Pressed on a 2 mm motor shaft that is knurled to 2.15 mm over a 3 mm length, this pinion drives a nylon wheel of 33 teeth (module 0.5, shift 0.2) on an axis 11.25 mm away, three times slower. From the gearbox's inner face, the wheel's teeth span 2.0 to 3.7 mm, the knurl 1.5 to 4.5 mm, and the shaft ends at 5.3 mm. When the motor is fitted, the pinion has to pass through a 7.2 mm hole. It turns at up to about 5,300 rpm and carries at most 4.9 mN m, in grease, and 12,000 are needed a year.

Three to one on 33 teeth makes 11 teeth. That few would be undercut, so the profile is shifted by 0.4 module. The tips then measure 6.85 mm and pass the 7.2 mm hole with 0.17 mm all round.

The load is small: 4.9 mN m on 2.75 mm is 1.8 N, about 6 MPa in the teeth. Acetal is ample, and runs quietly against nylon.

The pinion is 4 mm long, from 1 to 5 mm. It covers the whole knurl and overlaps the wheel by at least 1 mm on both sides, so the depth of pressing is not critical.

The bore is 1.95 mm with a lead-in, and the knurl bites into it. The wall to the tooth root is 1.2 mm. The mould is gated on the free end face, on which nothing runs.

CAD program (build123d, mm):

```python
"""Motor pinion. Z = 0 is its end toward the motor, which lies 1 mm from the gearbox's inner face; Z points to the free end."""

import math
from collections import namedtuple
from build123d import *

LEAD_IN = 0.3
PRESS_BORE = 1.95
Teeth = namedtuple("Teeth", "module count shift addendum dedendum")
PRESSURE_ANGLE = 20
BACKLASH, ROOT_ROUND = 0.2, 0.25  # in modules
MOTOR_TEETH = Teeth(0.5, 11, 0.4, 0.95, 1.55)
PINION_H = 4
ROTOR_SHAFT = 2
UP, DOWN = (Align.CENTER, Align.CENTER, Align.MIN), (Align.CENTER, Align.CENTER, Align.MAX)


def polar(radius, angle):
    return radius * math.cos(angle), radius * math.sin(angle)


def lead_in(diameter, way):
    """Chamfers the mouth of a bore at the current locations; the bore runs from there along way x Z."""
    radii = (diameter / 2 + LEAD_IN, diameter / 2 - LEAD_IN)[::way]
    Cone(*radii, 2 * LEAD_IN, align=UP if way > 0 else DOWN, mode=Mode.SUBTRACT)


def root_radius(teeth):
    return teeth.module * (teeth.count / 2 + teeth.shift - teeth.dedendum)


def tip_radius(teeth):
    return teeth.module * (teeth.count / 2 + teeth.shift + teeth.addendum)


def gear_outline(teeth, z, phase=0.0):
    """Involute teeth; the first stands on +X, turned by phase pitches."""
    module, count, shift, _, _ = teeth
    alpha, pitch_r = math.radians(PRESSURE_ANGLE), module * count / 2
    base_r, tip_r, root_r = pitch_r * math.cos(alpha), tip_radius(teeth), root_radius(teeth)

    def half_angle(r):
        roll = math.acos(min(base_r / r, 1))
        return (math.pi / 2 + 2 * shift * math.tan(alpha) - BACKLASH / 2) / count + math.tan(alpha) - alpha - math.tan(roll) + roll

    foot_r = root_r + ROOT_ROUND * module
    radii = [foot_r + (tip_r - foot_r) * k / 5 for k in range(6)]
    step = 2 * math.pi / count
    with BuildSketch(Plane.XY.offset(z)) as outline:
        with BuildLine():
            for k in range(count):
                mid = (k + phase) * step
                rising, falling = ([polar(r, mid + side * half_angle(r)) for r in radii] for side in (-1, 1))
                Spline(rising)
                ThreePointArc(rising[-1], polar(tip_r, mid), falling[-1])
                Spline(falling[::-1])
                ThreePointArc(falling[0], polar(root_r, mid + step / 2), polar(foot_r, mid + step - half_angle(foot_r)))
        make_face()
    return outline.sketch


with BuildPart() as pinion:
    extrude(gear_outline(MOTOR_TEETH, 0), amount=PINION_H)
    Hole(PRESS_BORE / 2)
    lead_in(ROTOR_SHAFT, 1)

result = pinion.part
```
